A hydraulic ram lifts the pull chamber by 800 mm. The shoe on top of the ram runs on a way of the column, which takes the side load and the torque. We want a stay beside the ram as a second guide. It should limit how far the shoe's wing can stray sideways, above all near the bottom, where the chamber finds its seat.

Heights count from the wing's underside with the chamber seated. The stay hangs from the wing, which is 30 mm thick there and has a 17.5 mm hole. It passes through a fixed guide plate with a 40.5 mm bore, between 140 and 160 mm below. The wing may sink another 20 mm.

The stay must remain in the guide over the whole stroke, at 15 mm/s. It carries only what gets past the way's play, which is 0.2 mm to each side. The hall is dry, and nobody will oil it. We build 300 machines a year, with one stay each.

A straight round bar does this job. I saw it from ground C45 of 40 mm, face and tap one end in the lathe and plate it with hard chrome, because it slides without oil. The faced end sets the bar's line under the wing. A saw may leave it 0.1 mm out of square across the 40 mm, and the bar would then be 0.35 mm off at the guide, 140 mm below.

In the 40.5 mm bore it has 0.25 mm of play to each side. The way therefore goes on guiding the shoe, and the stay touches only when the wing strays further.

It is stiffest where that is asked. With the chamber seated only 140 mm are free between wing and guide. Raised by 800 mm, 940 mm are free, and the bar is about 300 times softer, since stiffness falls with the cube of the length.

To stay in the guide it must be longer than 160 + 800 = 960 mm. I make it 1,000 mm, which leaves 40 mm below the guide at the top of the stroke. A longer bar would guide no better: one of 1,640 mm would only add 6.3 kg of steel per machine, or 1.9 t a year. An M16 thread, 35 mm deep, takes a screw from above through the wing, so nothing stands out beside the bar.

CAD program (FreeCAD, mm):

```python
"""Chamber stay."""

import FreeCAD as App
import Part
from FreeCAD import Vector

Z = Vector(0, 0, 1)
ORIGIN = Vector(0, 0, 0)
PITCH = {4: 0.7, 5: 0.8, 6: 1, 8: 1.25, 10: 1.5, 12: 1.75, 16: 2, 20: 2.5, 24: 3}
STAY_D = 40


def drill(piece, points, way, diameter, depth):
    for p in points:
        piece = piece.cut(Part.makeCylinder(diameter / 2, depth, p, way))
    return piece


def tap(piece, points, way, size, depth):
    """Blind threads, drilled three pitches deeper."""
    pitch = PITCH[size]
    piece = drill(piece, points, way, size, depth)
    return drill(piece, points, way, round(size - pitch, 1), depth + 3 * pitch)


length = 1000  # leaves 40 below the guide at the top of the stroke

piece = Part.makeCylinder(STAY_D / 2, length, Vector(0, 0, -length), Z)
piece = tap(piece, [ORIGIN], Vector(0, 0, -1), 16, 35)

result = piece.removeSplitter()
Part.show(result)
```
